A toy truck reverses when a child presses this control on its hood. Take the lower end of the hood's guide as z = 0, with z up.

- The guide is a rectangular hole with 2 mm bevelled corners: 20.5 × 24.5 mm at the bottom, 20.2 × 24.2 mm at the hood's top face, z 14.
- Below the guide, an area of 28 × 32 mm is free.
- A circuit board lies at z −9. On it, centred under the guide, stands a rubber contact dome with a 12 mm foot and a 5.8 mm top at z −4. It returns the control.
- The stroke is 1.5 mm. The dome closes its contact after 0.7 mm, and a press near the edge must work too.
- A press may reach 60 N, which the dome must not carry.
- It must not come out upward, and a child should know it by touch.
- Dry sand may fall on it.
- 100,000 a year.

A press near the edge tilts the button, so it needs a long, close guide. The 20 × 24 mm body has 0.25 mm of play a side over 14 mm. That allows about 2° of tilt, or 0.4 mm at the edge, less than the 0.8 mm of stroke left after contact.

It is an open-backed ABS moulding with 2 mm walls. A 23 × 27 mm flange under the guide keeps it in and takes the edge gate out of sight.

Inside, crossed ribs press on the dome at z −4.2, a preload of 0.2 mm that takes up rattle. Their feet straddle the dome's foot with 1 mm to spare and end at z −7.5. After 1.5 mm they meet the board, which then carries the 60 N.

The top has bevelled edges and six ribs 0.7 mm high, which a thumb can feel.

CAD program (CadQuery, mm):

```python
"""Ribbed button. The reverse button. Its origin is on its axis, at the top of its flange."""

from math import radians, tan
import cadquery as cq

LEAST_DRAFT = 0.6
HOOD = 149
STACK_D = 26
STACK_FOOT_D = 30.4
BUTTON_SIZE = (20, 24)
BUTTON_TOP = 151.5
GRIP_RIBS = 6
GRIP_PITCH = 3.1
GUIDE_END = 135
FLANGE_T = 1.5
STROKE = 1.5
DOME_H = 5
DOME_D = 12
PRELOAD = 0.2
BOARD_TOP = 126


def block(size, root, tip, taper=LEAST_DRAFT, corner=0):
    """An upright block or rib that narrows from its root to its tip, with bevelled corners."""
    outline = cq.Sketch().rect(*size)
    if corner:
        outline = outline.vertices().chamfer(corner)
    plane = cq.Plane(origin=(0, 0, root), xDir=(1, 0, 0), normal=(0, 0, tip - root))
    return cq.Workplane(plane).placeSketch(outline).extrude(abs(tip - root), taper=taper)


def turned(points):
    """Revolves a profile of (radius, height) about z."""
    return cq.Workplane("XZ").polyline(points).close().revolve(360, (0, 0), (0, 1))


def stem(size, top):
    """Crossed ribs that seat on a contact dome; their feet meet the board at the end of the stroke."""
    seat, feet = BOARD_TOP + DOME_H - PRELOAD - GUIDE_END, BOARD_TOP + STROKE - GUIDE_END
    thick = 1.1 + 2 * (top - feet) * tan(radians(LEAST_DRAFT))
    return (
        block((size[0], thick), top, feet)
        .union(block((thick, size[1]), top, feet))
        .cut(turned([(0, feet), (DOME_D / 2 + 1, feet), (DOME_D / 2 + 0.8, seat), (0, seat)]))
        .cut(turned([(DOME_D / 2 + 2.2, feet), (STACK_D, feet), (STACK_D, -FLANGE_T), (STACK_FOOT_D / 2 - 1, -FLANGE_T)]))
    )


top, knee = BUTTON_TOP - GUIDE_END, HOOD - GUIDE_END + 0.3
button = block([size + 3 for size in BUTTON_SIZE], -FLANGE_T, 0, corner=2.5)
button = button.union(block(BUTTON_SIZE, 0, knee, corner=2))
button = button.faces(">Z").wires().toPending().extrude(top - knee, taper=40)

grip = (
    cq.Workplane("XY", origin=(0, 0, top))
    .rarray(GRIP_PITCH, GRIP_PITCH, 1, GRIP_RIBS)
    .rect(BUTTON_SIZE[0] - 6.5, GRIP_PITCH / 2)
    .extrude(0.7)
)
button = button.union(grip)
button = button.cut(block([size - 4 for size in BUTTON_SIZE], -FLANGE_T, top - 2, corner=1))
button = button.union(stem([size - 3 for size in BUTTON_SIZE], top - 1.8))

result = button
```
